- Steadies the free end of a gear pin in a nylon cover that is lifted off for service.
- Datum: the thrust face toward the gear, z = 0, z up into the cover.
- Pin: hardened, 3 mm m6, reaching z = 1.65. It must enter by hand as the cover goes on.
- Cover: blind hole of 5.94 mm from z = 0.3 to 2.3.
- The gear on the pin ends at z = -0.15 and may touch the thrust face, at up to 777 rpm in grease.
- A neighbouring wheel, 25.4 mm across, turns at 15.2 mm centres; its top is also at z = -0.15.
- Side load about 200 N at stall.
- 10,000 a year.

The neighbouring wheel leaves a radius of only 2.48 mm round the pin, while the nylon wants a wide bush. So the bush has two diameters. A nose 4.2 mm across and 0.3 long meets the gear and stays 0.4 mm clear of the wheel's teeth in plan. The 6 mm body sits further back, in the cover.

On about 1.6 mm of full seat, the body spreads 200 N at 21 MPa. The pin alone would load the nylon more than twice as hard.

It is turned from brass C360, which runs well against the hardened gear. The outside is knurled and pressed 0.06 mm tight. The bore is reamed to 3.03 mm, so that the pin slips in, and a 0.2 mm chamfer guides it.

The part in FreeCAD (millimetres):

```python
"""Cover bush A."""

import FreeCAD as App
import Part
from FreeCAD import Vector

EDGE = 0.2
PIN_A_D = 3
COVER_BUSH_A = (6, 4.2, PIN_A_D + 0.03, 2.3)  # its nose stays 0.4 clear of the neighbouring wheel's teeth
BUSH_FLANGE_H = 0.5
BUSH_NOSE_H = 0.3


def half_section(*points):
    """Half the section of a round piece, from (diameter, z) corners."""
    corners = [Vector(d / 2, 0, z) for d, z in points]
    return Part.Face(Part.makePolygon(corners + corners[:1]))


def disc(d, height):
    """The chamfered rim of a round piece, from its underside up."""
    return (d - 2 * EDGE, 0), (d, EDGE), (d, height - EDGE), (d - 2 * EDGE, height)


def bore(d, height):
    """A bore with a chamfer at each mouth, from its top down."""
    return (d + 2 * EDGE, height), (d, height - EDGE), (d, EDGE), (d + 2 * EDGE, 0)


def bush(d, face_d, bore_d, length):
    """The gear's thrust face, at z = 0, is a flange or, if it is smaller than the bush, a nose."""
    step = BUSH_FLANGE_H if face_d > d else BUSH_NOSE_H
    section = half_section((face_d, 0), (face_d, step), (d, step), *disc(d, length)[2:], *bore(bore_d, length))
    return Part.makeSolid(section.revolve(Vector(0, 0, 0), Vector(0, 0, 1), 360))


result = bush(*COVER_BUSH_A)
Part.show(result)
```
